This lid closes a quadcopter's battery and hangs it under the body. It slides in from the tail, clicks home, and must refuse to go in reversed. Datum: centre line x = 0, ground z = 0, y aft.

Below: an ABS tub, rim at z 12.45, 28.8 wide, from y -14.45 to 39.5, walls 1.05. The cell's top is at z 11.8, from y 1.25 to 36.25. In front of it a bulkhead rises to z 11.6, from y -0.05 to 1.05. Ahead of that a protection board, 25 wide, lies loose on ribs, from y -13.15 to -0.15 with its top at z 7.2; the lid must hold it down. Its two sockets face ports in the tub's front wall, which are open at the rim and which the lid must close from above (x is positive to the left): the battery socket's at x -8.2, 7.6 wide, with the socket's top at z 10.8, and a USB Micro-B port at x 6, 8.2 wide, to stay free up to z 10.4. The body's chin, whose rear is at y -14.5, stops the battery.

Above: the body's underside at z 13.6, with a channel of x ±7.0 up to z 16.1, open at the tail and closed at y -6. Lips along both sides of the channel leave x ±5.75 free and have their tops at z 14.7; they run from y -5 to 38 with two gaps of 3 mm. Only at the tail, from y 38, the roof is open to z 17.1 over x ±3.8. A sprung tooth, 7 wide, hangs at y 21 down to z 14.75, with a holding flank of 50 degrees.

The joint must never open in use. Quantity: 200,000 a year.

A joint that never opens, on an ABS tub, points to an ultrasonic weld, so the lid is ABS too. It is injection moulded with a ridge 0.5 mm wide and 0.3 high round its rim, which melts and joins the two. The program draws the lid after the weld, when the ridge has become a bead inside the tub's wall; for the mould, welded must be set to False.

The plate is 1.05 mm thick and stays 0.1 mm under the body. Two rails rise to z 15.9, and hooks on them reach out by 1.25 mm over the body's lips, with 0.12 mm of clearance. The hooks are 11.5 and 12 mm long on each side, and their front ends are tapered so they find the channel. A window in the plate under each hook lets the mould form its underside without a slide. The mould's two halves meet at the outer side and both ends of each window. If these were parallel to the pull, the halves would scrape on each other there, wear and leave flash, so they lean outward by 3 degrees toward the plate's underside, which puts them 0.12 to 0.16 mm further out there. The rails and hooks, the wall across the rails' rear ends, the foot of the ridge between them, the lips and the tabs over the ports have a draft of 0.6 degrees. Under the hooks the rails' outer faces lean the other way, toward the centre line as they go down, because the steel that forms them there leaves downward through the windows.

Between the rails a ridge rises to z 15.6 and overlaps the tooth by 0.85 mm. Its front slope is gentle for going in; the rear one is 50 degrees, to match the tooth and hold. A tab at the tail rises to z 17. It fits only the open roof there, so a reversed battery stops at the mouth. Shallow lips inside the tub's walls locate the lid for welding, clear of the cell.

CAD program (CadQuery, mm):

```python
"""Battery lid. Closes the case, and hangs the battery in the bay."""

import math
import cadquery as cq

RIB = 1.1  # the rails, the wall across their rear ends, the tabs over the ports, and the body's floor
DRAFT, LEAST_DRAFT, SHUT_DRAFT = 1.0, 0.6, 3.0  # the last is for the hooks' windows, where the mould's halves meet
PLAY = 0.1
SIDES = (1, -1)  # left, right
UNDERSIDE_Z = 13.6
FLOOR_Z = UNDERSIDE_Z + RIB
BELLY_W = 28.8
TAIL_ROUND = 4.0
CHIN_REAR = -14.5
PACK_FRONT, PACK_REAR, PACK_TOP, PACK_WALL = CHIN_REAR + 0.05, 39.5, UNDERSIDE_Z - PLAY, 1.05
LID_Z = PACK_TOP - PACK_WALL
DIRECTOR_W, DIRECTOR_H = 0.5, 0.3  # the ridge that melts in the ultrasonic weld
RAIL_X, RAIL_T, RAIL_LIP, RAIL_TOP, HOOK_UNDER = 5.6, RIB, 1.25, 15.9, FLOOR_Z + 0.12
RAIL_Y, RAIL_HOOKS = (-5.5, PACK_REAR - 0.1), [(-4.5, 7), (23, 35)]
RAMP, RAMP_L = 0.6, 1.5  # lead-ins of the rails and hooks
KEY_W, KEY_Z = 7, 17  # the tab at the tail, which the bay refuses if the battery is offered the wrong way round
LATCH_Y = 21
LATCH_CATCH = 0.85
RIDGE_Z = 15.6
LATCH_HOLD, LATCH_TIP = 50, 0.4  # the flank that holds, and the width of the tooth's tip and of the ridge's crest
GUARD = (25, 13, 0.8)  # protection board
GUARD_Y, GUARD_Z = -6.65, 6.4
GUARD_TOP = GUARD_Z + GUARD[2]
BULKHEAD_Y = GUARD_Y + GUARD[1] / 2 + PLAY
POWER_W = 7.2
POWER_H = 3.6
POWER_X = -8.2
USB_X, USB_W = 6, 8.2  # USB Micro-B receptacle


def tan(angle):
    return math.tan(math.radians(angle))


RAIL_FLARE = (RAIL_TOP - PACK_TOP) * tan(LEAST_DRAFT)  # how far the rails' sides spread at their foot


def block(x0, x1, y0, y1, z0, z1, taper=LEAST_DRAFT):
    """A block with those sides at z0. Toward z1 it narrows by the taper."""
    return (
        cq.Workplane("XY", origin=((x0 + x1) / 2, (y0 + y1) / 2, z0))
        .rect(x1 - x0, y1 - y0)
        .extrude(z1 - z0, taper=taper)
    )


def both(shape):
    """The shape and its mirror image on the other side of the craft."""
    return shape.union(shape.mirror("YZ"))


def pack_section(z, inset=0.0):
    """The drafted tub's outline at that height, square at the front, with round corners at the tail."""
    inset += (UNDERSIDE_Z - z) * tan(DRAFT)
    outline = (
        cq.Sketch()
        .rect(BELLY_W - 2 * inset, PACK_REAR - PACK_FRONT - 2 * inset)
        .vertices(">Y")
        .fillet(TAIL_ROUND + 0.2 - inset)
        .reset()
    )
    return cq.Workplane("XY", origin=(0, (PACK_FRONT + PACK_REAR) / 2, z)).placeSketch(outline)


def notch(x, y, z, width):
    """A drafted notch, open at the top, in a wall that stands across the craft at y."""
    bottom = width / 2 - 10 * tan(LEAST_DRAFT)
    return (
        cq.Workplane("XZ", origin=(x, y, z))
        .polyline([(-bottom, 0), (bottom, 0), (width / 2, 10), (-width / 2, 10)])
        .close()
        .extrude(1.6, both=True)
    )


PACK_PORTS = [(POWER_X, POWER_W + 0.4, POWER_H + 0.05), (USB_X, USB_W, 3.2)]  # x, width, height over the board
GUARD_RESTS = [(s * GUARD[0] / 2, GUARD_Y + y) for s in SIDES for y in (-4, 4)]
GUARD_PEGS = [(x, y) for x, y in GUARD_RESTS if x > 0 or y > GUARD_Y]  # the socket takes the fourth corner


def hook_windows():
    """The mould's steel reaches the underside of each hook, and its lead-in, through these. They widen downward, the way it leaves."""
    low, high, edge, lean = LID_Z - 1, HOOK_UNDER + RAMP, RAIL_X + RAIL_LIP, tan(SHUT_DRAFT)
    windows = cq.Workplane("YZ")
    for y0, y1 in RAIL_HOOKS:
        windows = windows.polyline([
            (y0 - (high - low) * lean, low),
            (y1 + (HOOK_UNDER - low) * lean, low),
            (y1, HOOK_UNDER),
            (y0 + RAMP_L, HOOK_UNDER),
            (y0, high),
        ]).close()
    windows = windows.extrude(edge + 1)
    # The inner side is the rail's outer face under the hook
    sides = (
        cq.Workplane("XZ", origin=(0, PACK_REAR, 0))
        .polyline([
            (RAIL_X - (RAIL_TOP - low) * tan(LEAST_DRAFT), low),
            (edge + (HOOK_UNDER - low) * lean, low),
            (edge - (RAIL_TOP - HOOK_UNDER) * lean, RAIL_TOP),
            (RAIL_X, RAIL_TOP),
        ])
        .close()
        .extrude(PACK_REAR - PACK_FRONT)
    )
    return both(windows.intersect(sides))


def rail():
    """With two hooks, and a tapered nose that ends ahead of the first window."""
    front, rear = RAIL_Y
    nose = RAIL_HOOKS[0][0]
    part = (
        cq.Workplane("XY", origin=(0, 0, PACK_TOP))
        .polyline([
            (RAIL_X - RAIL_T, front),
            (RAIL_X - RAMP, front),
            (RAIL_X, nose - 0.2),
            (RAIL_X, rear),
            (RAIL_X - RAIL_T, rear),
        ])
        .close()
        .offset2D(RAIL_FLARE, "intersection")
        .extrude(RAIL_TOP - PACK_TOP, taper=LEAST_DRAFT)
    )
    ramp = (
        cq.Workplane("YZ")
        .polyline([(nose, RAIL_TOP), (nose - 2, RAIL_TOP + 1), (nose - 2, RAIL_TOP - 2 * RAMP)])
        .close()
        .extrude(RAIL_X + 1)
    )
    root = RAIL_X - RAIL_T / 2
    hooks = cq.Workplane("XY", origin=(0, 0, HOOK_UNDER))
    for y0, y1 in RAIL_HOOKS:
        hooks = hooks.polyline([
            (root, y0),
            (RAIL_X, y0),
            (RAIL_X + RAIL_LIP, y0 + RAMP_L),
            (RAIL_X + RAIL_LIP, y1),
            (root, y1),
        ]).close()
    hooks = hooks.extrude(RAIL_TOP - HOOK_UNDER, taper=LEAST_DRAFT)
    return part.cut(ramp).union(hooks)


def weld_bead(inset):
    """A ridge under the lid, that far inside its edge, all round but for the two ports."""
    slope = math.degrees(math.atan2(DIRECTOR_H, DIRECTOR_W))
    core = pack_section(LID_Z, inset).extrude(DIRECTOR_W, taper=slope)
    bead = pack_section(LID_Z, inset).extrude(DIRECTOR_W).cut(core).translate((0, 0, -DIRECTOR_W))
    for x, width, _ in PACK_PORTS:
        bead = bead.cut(notch(x, PACK_FRONT - 0.1, GUARD_TOP - 0.3, width))
    return bead


lid = pack_section(PACK_TOP).extrude(LID_Z - PACK_TOP, taper=DRAFT)

# Rails, a wall across their rear ends with the key on it, and the ridge for the latch
lid = lid.union(both(rail())).cut(hook_windows())
lid = lid.union(block(
    -RAIL_X - RAIL_FLARE, RAIL_X + RAIL_FLARE,
    RAIL_Y[1] - RIB - RAIL_FLARE, RAIL_Y[1] + RAIL_FLARE,
    PACK_TOP, RAIL_TOP,
))
lid = lid.union(block(-KEY_W / 2, KEY_W / 2, RAIL_Y[1] - RIB, RAIL_Y[1], RAIL_TOP, KEY_Z, DRAFT))

crest = LATCH_Y - LATCH_TIP / 2 - LATCH_CATCH / tan(LATCH_HOLD) - 0.03
foot, front, rear = RIDGE_Z - 1, crest - 1.9, crest + 1 / tan(LATCH_HOLD)
flare = (foot - LID_Z - 0.5) * tan(LEAST_DRAFT)
ridge = (
    cq.Workplane("YZ")
    .polyline([
        (front - flare, LID_Z + 0.5),
        (rear + flare, LID_Z + 0.5),
        (rear, foot),
        (crest, RIDGE_Z),
        (crest - LATCH_TIP, RIDGE_Z),
        (front, foot),
    ])
    .close()
    .extrude(RAIL_X - RAIL_T / 2, both=True)
)
lid = lid.union(ridge)

# Lips inside the case's walls, all clear of the cell; tabs over the ports, and pegs on the protection board
inside, low = PACK_WALL + PLAY, LID_Z - 0.8
lip = BELLY_W / 2 - inside
lid = lid.union(both(block(lip - PACK_WALL, lip, PACK_FRONT + inside, BULKHEAD_Y - 0.5, LID_Z, low)))
lid = lid.union(block(TAIL_ROUND - lip, lip - TAIL_ROUND, PACK_REAR - inside - PACK_WALL, PACK_REAR - inside, LID_Z, low))
for x, width, high in PACK_PORTS:
    lid = lid.union(block(
        x - width / 2 + PLAY, x + width / 2 - PLAY,
        PACK_FRONT + 0.05, PACK_FRONT + 0.05 + RIB,
        LID_Z, GUARD_TOP + high,
    ))
for x, y in GUARD_PEGS:
    peg = cq.Solid.makeCone(0.6, 0.7, LID_Z - GUARD_TOP, cq.Vector(x - math.copysign(0.4, x), y, GUARD_TOP))
    lid = lid.union(cq.Workplane(obj=peg))

# It is moulded with an energy director on its rim; the weld melts that, and it ends as a bead inside the case's wall
lid = lid.union(weld_bead(PACK_WALL + 0.02))

result = lid
```
